A folding bicycle tool needs a slotted driver for adjusting screws with slots for a 0.8 mm blade, turned with up to 0.5 N m. It swings on a 5.9 mm sleeve between steel washers 12 mm across, which are pressed on it and leave it at most 4.7 mm of the sleeve's length, and when folded it must end within 63 mm of the pivot's axis, where the handle ends. The shop can mill wire only after bending it; expect rain and grit, and a run of 100,000 a year.

Round wire of 4.5 mm fits the 4.7 mm space and is wide enough to give a blade 4.4 mm across without forging it out. It is curled soft through 275 degrees into an eye with a 6.1 mm bore, 0.2 mm over the sleeve.

The tip lies 57 mm from the pivot, for reach past obstructions, and stays inside the handle's end.

Since the bend comes first, the blade is milled afterwards, from both sides. It tapers over 16 mm from the full wire to 0.8 mm, so only the very tip is thin. There, 0.5 N m gives about 600 MPa in torsion. Steel 42CrMo4 hardened to 52 HRC yields at about 850 MPa in shear.

The blade's width lies along the pivot, so the two cuts are mirror images. Nickel plating follows hardening.

The model, in CadQuery:

```python
"""Slotted driver."""

import cadquery as cq

PIVOT_HOLE = 6
EYE_PLAY, CURL = 0.1, 275
DRIVER_D = 4.5
SLOTTED_L = 57
BLADE_T, BLADE_L = 0.8, 16  # for the slots of ISO 2380's 0.8 blade


def eye_radius(depth):
    """Centre line of a wire of that depth, curled round the pivot."""
    return (PIVOT_HOLE + EYE_PLAY + depth) / 2


def make_curled_wire(d, length):
    r = eye_radius(d)
    section = cq.Workplane("YZ", origin=(0, 0, r)).circle(d / 2)
    shank = section.extrude(length)
    eye = (
        cq.Workplane("YZ", origin=(0, 0, r))
        .circle(d / 2)
        .revolve(CURL, (0, -r, 0), (-1, -r, 0))
    )
    return shank.union(eye)


shank_height = eye_radius(DRIVER_D)
flat = (
    cq.Workplane("XZ", origin=(SLOTTED_L, 0, shank_height))
    .polyline([(0, BLADE_T / 2), (0, DRIVER_D), (-BLADE_L, DRIVER_D), (-BLADE_L, DRIVER_D / 2)])
    .close()
    .extrude(DRIVER_D, both=True)
)
driver = (
    make_curled_wire(DRIVER_D, SLOTTED_L)
    .cut(flat)
    .cut(flat.mirror("XY", (0, 0, shank_height)))
)

result = driver
```
